We need a scale that shows the slope of a tilting table from 0 to 90 degrees, for rough setting only. It mounts on the edge of a fixed cheek, 12 mm thick. Measured from the hinge's axis, that edge is an arc of 27.5 mm radius from 1.5 degrees above level at the front to straight up. From the arc's top it runs back flat for 9.8 mm; from its front it runs down, leaning 1.5 degrees outward.

Two M3 holes are ready in that edge, 6.5 mm from the housing's face: one on the flat, 7 mm behind the arc's end, the other 10.5 mm down the front from the arc's lower end. A pointer on the moving housing sweeps past at 28.9 mm radius and covers the 4.5 mm nearest the housing, whose face touches the cheek. The sole is 19 mm below the hinge. Chips, oil and wiping must not remove the marks. Yearly need: 1,500.

Stainless 304 needs no coating that could wear off, and engraved lines survive wiping. The strip is laser cut from 0.8 mm sheet, engraved and bent to the cheek. Its outside then lies at 28.3 mm radius, 0.6 mm inside the pointer.

It is 11 mm wide, so it stays within the 12 mm edge. Straight legs of 9.5 mm at the top and 16 mm at the front run on from the arc and carry 3.4 mm holes for the M3 screws, clear of the marks' main sweep. The cheek's flat ends 9.8 mm behind the arc, so with a top leg of 11 mm, 1.2 mm of thin sheet would stand out past it. At 9.5 mm the leg ends 0.3 mm short of the flat's end, which still leaves 0.8 mm of metal behind the hole.

Lines stand every 5 degrees, about 2.5 mm apart, which is easy to read and enough for rough setting. They start at the edge beside the housing. The pointer covers 3.5 mm of the strip, so the 4.5 mm lines and the 6.5 mm lines at each ten degrees both show beyond it.

CAD program (build123d, mm):

```python
"""Tilt scale.

The origin is on the hinge's axis, 6.5 mm from the housing's face, at the middle of the strip's width.
x points to the front, y up and z away from the housing.
"""

from math import cos, radians, sin
from build123d import *

DRAFT = 1.5


def polar(r, angle, centre=(0, 0)):
    return centre[0] + r * cos(radians(angle)), centre[1] + r * sin(radians(angle))


CHEEK_R = 27.5
SHEET_T, SMALL_HOLE = 0.8, 3.4
SCALE_W, SCALE_TOP, SCALE_FOOT, SCALE_ARC = 11, 9.5, 16, 90 - DRAFT
SCALE_SCREWS = (7, 10.5)  # from the arc's ends, along the top leg and the foot
SCALE_TICKS = [(a, 4.5 if a % 10 else 6.5) for a in range(0, 91, 5)]  # angle and length
UP = (Align.CENTER, Align.CENTER, Align.MIN)
CUT = Mode.SUBTRACT
SCALE_SEATS = [Location(Plane(spot, z_dir=polar(1, way))) for spot, way in (
    ((-SCALE_SCREWS[0], CHEEK_R), 90), (polar(SCALE_SCREWS[1], DRAFT - 90, polar(CHEEK_R, DRAFT)), DRAFT))]


def rod(d, z0, z1, mode=Mode.ADD):
    with Locations((0, 0, z0)):
        Cylinder(d / 2, z1 - z0, align=UP, mode=mode)


def radial(r, angle, z):
    return Plane((*polar(r, angle), z), (0, 0, 1), polar(1, angle))


middle = CHEEK_R + SHEET_T / 2
with BuildPart() as strip:
    with BuildSketch():
        with BuildLine():
            arc = CenterArc((0, 0), middle, DRAFT, SCALE_ARC)
            PolarLine(arc @ 0, SCALE_FOOT, DRAFT - 90)
            PolarLine(arc @ 1, SCALE_TOP, 180)
        trace(line_width=SHEET_T)
    extrude(amount=SCALE_W / 2, both=True)
    with Locations(*SCALE_SEATS):
        rod(SMALL_HOLE, -1, 2, CUT)
    for angle, length in SCALE_TICKS:
        with Locations(radial(CHEEK_R + SHEET_T - 0.3, angle, -SCALE_W / 2)):
            Box(length, 0.2, 1, align=(Align.MIN, Align.CENTER, Align.MIN), mode=CUT)

result = strip.part
```
